Pilots clip an action camera to the nose of a quadcopter. This mount carries it on the top deck. Datum: the deck's upper face z = 0, centre line x = 0, y toward the tail, mm.

- The deck's nose is 44 wide and ends at y = -127.8. Behind y = -102 it narrows to 31.
- Four M3 x 10 screws go down through the deck, which is 2 thick, at (±10.3, -88) and (±18.1, -123.7). They need about 5.5 of thread below it.
- A battery pad ends at y = -82.
- The camera's foot has two fingers of radius 7.5. They need three prongs with gaps of 3.1, spaced 6.3, and an M5 cross hole.
- An M5 x 18 thumbscrew must run through the whole of a hexagon nut, 8 across flats and 4 high, which stays in the mount.
- The camera weighs up to 160 g and presses with 12 N. Its picture should not shake.
- Flexible plastics can't be printed here.

A soft mount keeps some of the motors' shake out of the picture, so it is moulded in TPU. The base is 2.5 mm thick, which leaves the screws their 5.5 mm of thread. It stays within the deck's outline and ends 1.2 mm ahead of the pad.

The cross hole lies 12 mm above the deck and the gaps' floor at 4 mm, so fingers of 7.5 mm radius swing with 0.5 mm to spare. The gaps open slightly upward, to leave the mould.

The thumbscrew sets the prongs' width, 19.7 mm at the cross hole. The nut is pressed into a pocket 7.8 mm across flats and 3.8 mm deep in one outer prong. In the other, the screw's head sinks into a seat 1.8 mm deep. From there 18 mm reach exactly through the nut. Slides from both sides form these holes.

Behind the prongs a block 7 mm high braces them. It is hollow from below, with a 2 mm roof, so it doesn't sink.

The model, in build123d:

```python
"""Action camera mount."""

import math
from build123d import *

M3_CLEAR = 3.2
SOFT_DRAFT, WALL_DRAFT, PIN_DRAFT = 2, 1, 0.5  # on TPU: outer faces and core-outs, thin walls, bores and slots that fit
FRONT_POST = (10.3, -88)
CAGE_TOP = (18.1, -123.7)
MOUNT_T = 2.5
MOUNT_EDGE = [(4.5, -90, 1), (4.5, -83.2, 2), (15.5, -83.2, 2), (15.5, -112, 3), (21.7, -118, 3), (21.7, -127.7, 3)]
PRONG_Y, PRONG_Z, PRONG_R, PRONG_HALF, PRONG_SLOT, PRONG_PITCH, PRONG_HOLE = -120, 12, 7.5, 10, 3.1, 6.3, 5.2
PRONG_NUT_AF = 8
PRONG_NUT_H = 4
PRONG_NUT_GRIP = 0.2
THUMBSCREW_SEAT = (10.5, 2)  # diameter, and depth from x = PRONG_HALF; sunk in the outer prong opposite the nut, so that an M5 x 18 thumbscrew runs through the whole nut
RAMP = [(0, -93.5, 0.8), (5, -90, 4), (10.3, -93.5, 1), (10.3, -110, 1)]
RAMP_H, RAMP_WALL, RAMP_BLEND = 7, 2, 0.6


def outline(corners):
    """A sketch through corners (x, y) or (x, y, radius)."""
    if sum(a[0] * b[1] - b[0] * a[1] for a, b in zip(corners, corners[1:] + corners[:1])) < 0:
        corners = corners[::-1]
    with BuildSketch() as shape:
        Polygon(*[c[:2] for c in corners], align=None)
        for radius in {c[2] for c in corners if len(c) > 2 and c[2]}:
            spots = [c[:2] for c in corners if len(c) > 2 and c[2] == radius]
            fillet([v for v in shape.vertices() if any(math.dist((v.X, v.Y), s) < 1e-4 for s in spots)], radius)
    return shape.sketch


def lean(depth, draft):
    """How far a face with so many degrees of draft moves over a depth."""
    return depth * math.tan(math.radians(draft))


def across_x(corners):
    return [(-c[0], *c[1:]) for c in corners]


def both_sides(corners):
    """A whole outline, or all places, from those on the +x side."""
    return corners + across_x([c for c in corners[::-1] if c[0]])


def ramp_hollow():
    """The ramp is cored from below"""
    with BuildPart() as hollow:
        with BuildSketch():
            with Locations((0, (RAMP[0][1] + RAMP[-1][1]) / 2)):
                RectangleRounded(2 * (RAMP[-1][0] - RAMP_WALL), RAMP[0][1] - RAMP[-1][1] - 2 * RAMP_WALL, 1)
        extrude(amount=RAMP_H - RAMP_WALL, taper=SOFT_DRAFT)
    return hollow.part


def prong_bolt_room(past=0):
    """The thumbscrew's hole, with the nut's pocket on the -x side and the screw's seat on the other."""
    seat_d, seat_deep = THUMBSCREW_SEAT
    with BuildPart() as room:
        with Locations((0, PRONG_Y, PRONG_Z)):
            Cylinder(PRONG_HOLE / 2, 2 * PRONG_HALF, rotation=(0, 90, 0))
        with BuildSketch(Plane.YZ.offset(PRONG_NUT_H - PRONG_HALF)):
            with Locations((PRONG_Y, PRONG_Z)):
                RegularPolygon((PRONG_NUT_AF - PRONG_NUT_GRIP) / 2, 6, major_radius=False)
        extrude(amount=-PRONG_NUT_H - past)
        with BuildSketch(Plane.YZ.offset(PRONG_HALF - seat_deep)):
            with Locations((PRONG_Y, PRONG_Z)):
                Circle(seat_d / 2)
        extrude(amount=seat_deep + past)
    return room.part


top, floor, heel = PRONG_Z + PRONG_R + 1, MOUNT_T + 1.5, RAMP[-1][1] + 2
with BuildPart() as prongs:
    with BuildSketch(Plane.YZ):
        with Locations((PRONG_Y, PRONG_Z)):
            Circle(PRONG_R)
        add(outline([(PRONG_Y - PRONG_R - 0.1, MOUNT_T), (heel, MOUNT_T), (heel, RAMP_H - 1), (PRONG_Y + PRONG_R, PRONG_Z), (PRONG_Y - PRONG_R, PRONG_Z)]))
    extrude(amount=PRONG_HALF, both=True)
    extrude(Plane.XZ * outline(both_sides([(PRONG_HALF, MOUNT_T), (PRONG_HALF - lean(top - MOUNT_T, WALL_DRAFT), top)])), 2 * PRONG_Y, both=True, mode=Mode.INTERSECT)
with BuildPart() as mount:
    extrude(Plane.XY.offset(MOUNT_T) * outline(both_sides(RAMP)), RAMP_H - MOUNT_T)
    draft(mount.faces() - mount.faces().filter_by(Plane.XY), Plane.XY.offset(MOUNT_T), SOFT_DRAFT)
    fillet(mount.edges().group_by(Axis.Z)[-1], RAMP_BLEND)
    extrude(outline(both_sides(MOUNT_EDGE)), MOUNT_T)
    add(prongs.part)
    with BuildSketch(Plane.XY.offset(floor)):
        with Locations((PRONG_PITCH / 2, PRONG_Y), (-PRONG_PITCH / 2, PRONG_Y)):
            Rectangle(PRONG_SLOT, 2 * PRONG_R + 5)
    extrude(amount=top - floor, taper=-PIN_DRAFT, mode=Mode.SUBTRACT)
    add([ramp_hollow(), prong_bolt_room()], mode=Mode.SUBTRACT)
    with Locations(*both_sides([FRONT_POST, CAGE_TOP])):
        Hole(M3_CLEAR / 2)

result = mount.part
```
